Fitters push a 105 kg robot track lengthwise into line on its levelling screws. The ends of its base plate carry thin guard strips that mustn't be pushed, so each long side needs a solid lug near the right end.
- 120 a year, two per track.
- Base plate: aluminium, 20 mm thick, side face upright. Measure x from the plate's right end and z from its underside, which may lie on the floor.
- On one side a sheet metal tray ends 42 mm from the right end; stay clear of it and don't pass the plate's end.
- On the tray's side the right guard strip also crosses in front of the lug: its lip stands 80 mm beyond the plate's end, 17 mm high.
- Don't stand above the plate's top.
- Push: 310 N along x on one lug (friction of 0.3), by bar or mallet.

A plain block does this: 36 mm long, 16 thick and 16 high, milled from aluminium 6061-T6 and anodised like the plate. It sits from 4 to 40 mm from the plate's end, which leaves 2 mm to the tray. At z 2 to 18 it stays 2 mm clear of the floor and 2 mm below the plate's top.

The 16 x 16 end face takes the bar. On the tray's side a bar from the right must slant down over the guard strip's lip, about 10 degrees from level, or it pushes the strip. With the push at mid-thickness, 310 N x 8 mm = 2.5 N m tries to turn the block off the plate. Two M5 screws hold it, 16 mm apart at the plate's mid-height. The block would tip over its far edge, 26 mm from the screw nearer the push, so that screw pulls 2.5 N m / 26 mm = 95 N at most. The push itself, 310 N along the plate, puts 155 N across each screw even without friction under the block. Both are small for an M5.

The holes are plain 5.5 mm through holes. The screw heads stand on the outer face, where nobody pushes, so no counterbore is needed. The same block fits both sides.

The model, in CadQuery:

```python
"""Side block, in place on the side without the tray: x = 480 is the plate's right end, y = 155 its side face and z = 0 its underside."""

import cadquery as cq

CLEARANCE = {3: 3.4, 4: 4.5, 5: 5.5, 6: 6.6, 8: 9, 12: 13.5}

BASE_Y = 155
SIDE_BLOCK_X, SIDE_BLOCK_T, SIDE_BLOCK_Z = (440, 476), 16, (2, 18)

result = (
    cq.Workplane("XZ", origin=(sum(SIDE_BLOCK_X) / 2, BASE_Y + SIDE_BLOCK_T, sum(SIDE_BLOCK_Z) / 2))
    .rect(SIDE_BLOCK_X[1] - SIDE_BLOCK_X[0], SIDE_BLOCK_Z[1] - SIDE_BLOCK_Z[0])
    .pushPoints([(-8, 0), (8, 0)])
    .circle(CLEARANCE[5] / 2)
    .extrude(SIDE_BLOCK_T)
)
```
